Through the hollow motor shaft of a robot joint, bore 24.5 mm and up to 2,020 rpm, runs a tube that turns slowly with the joint's output. It protects a cable bundle whose plugs need an 18 mm bore, and brings the output's angle to an encoder at the back. Distances are from its front end. It is bonded into the output hub, in a 22 mm bore 4.5 deep. An encoder ring of 22 mm bore, with an M3 set screw, is located from the front by a shim 0.1 to 0.5 thick whose front face lies at 138.0; its sensing face comes at 139.8 and its hub ends at 144.3. A ball bearing 20 x 27 x 4 begins at 145.3. The loads are only cable twist and bearing drag. 400 a year.

The plugs set the bore at 18 mm and the spinning shaft limits the outside. I take 23 mm, which leaves 0.75 mm all round and a wall of 2.5. The part starts as drawn 6061 tube, so only its ends are turned.

In front, a spigot of 21.96 mm, 5 long, is bonded into the hub. At 138.0 the tube steps down to 21.98 and makes a shoulder for the shim, so the choice of shim sets the encoder's air gap. At 145.3 it steps down to 20.005 for a light press in the bearing, again against a shoulder. The total length is 150.8 mm.

The rear bearing is needed because a tube this long, held only by a 5 mm spigot, could swing across the small gap and touch the shaft.

A flat 0.5 mm deep lies under the encoder ring's set screw. The ring cannot creep round, and the screw's burr does not jam it when it is taken off.

CAD program (CadQuery, mm):

```python
"""Large cable tube. Turns with the output, and runs in a bearing at its rear end: carries the harness through the rotor shaft, and the output's angle back to the encoder.

z = 0 is the housing's front face, and z runs to the rear; the tube's front end lies at z = -9."""

import cadquery as cq

PLATE_T, CAN_BACK = 4, 11
CHIP_H, AIR_GAP, TRACK_T, RING_HUB, TUBE_BEARING_W = 0.7, 0.5, 1.5, 4.5, 4
RING_SHIM, RING_FLAT = 0.3, 0.5  # the output encoder ring lies on a shim, picked from 0.1 to 0.5 for its air gap; its set screw bears on a flat

# hat-type strain wave gear with its crossed roller bearing
gear_l = 42
# frameless motor
stator_l = 38
# shaft, brake and boards
seal_w = 4
tube_bore = 18
brake_l = 21

plate = gear_l + PLATE_T  # rear face of the bearing plate's flange
floor = plate + PLATE_T + 1 + stator_l + 2
back = floor + CAN_BACK
reader = back + brake_l + 9
track_z = reader - CHIP_H - AIR_GAP
shim_z = track_z - TRACK_T - RING_SHIM
tube_bearing_z = track_z + RING_HUB + 1
tube_z = -2 * seal_w - 1
end = tube_bearing_z + TUBE_BEARING_W + 1.5

tube_seat = tube_bore + 2
ring_seat = tube_bore + 4
tube_d = tube_bore + 5

# radii of the stepped tube, from front to rear
bore_r = tube_bore / 2
front_r = (ring_seat - 0.04) / 2
tube_r = tube_d / 2
ring_r = (ring_seat - 0.02) / 2
bearing_r = (tube_seat + 0.005) / 2

# chamfers: the low shoulders take 0.3 of their height
edge = 0.2
front_edge = 0.3 * (tube_r - front_r)
rear_edge = 0.3 * (tube_r - ring_r)

tube = (
    cq.Workplane("XZ")
    .polyline([
        (bore_r + edge, tube_z),
        (front_r - edge, tube_z),
        (front_r, tube_z + edge),
        (front_r, -seal_w),
        (tube_r - front_edge, -seal_w),
        (tube_r, -seal_w + front_edge),
        (tube_r, shim_z - rear_edge),
        (tube_r - rear_edge, shim_z),
        (ring_r, shim_z),
        (ring_r, tube_bearing_z - edge),
        (ring_r - edge, tube_bearing_z),
        (bearing_r, tube_bearing_z),
        (bearing_r, end - edge),
        (bearing_r - edge, end),
        (bore_r + edge, end),
        (bore_r, end - edge),
        (bore_r, tube_z + edge),
    ])
    .close()
    .revolve(360, (0, 0, 0), (0, 1, 0))
)

# flat for the encoder ring's set screw
flat = (
    cq.Workplane("XY")
    .box(tube_d, 2 * tube_d, tube_bearing_z - track_z, centered=(False, True, False))
    .translate((RING_FLAT - ring_seat / 2 - tube_d, 0, track_z))
)

result = tube.cut(flat)
```
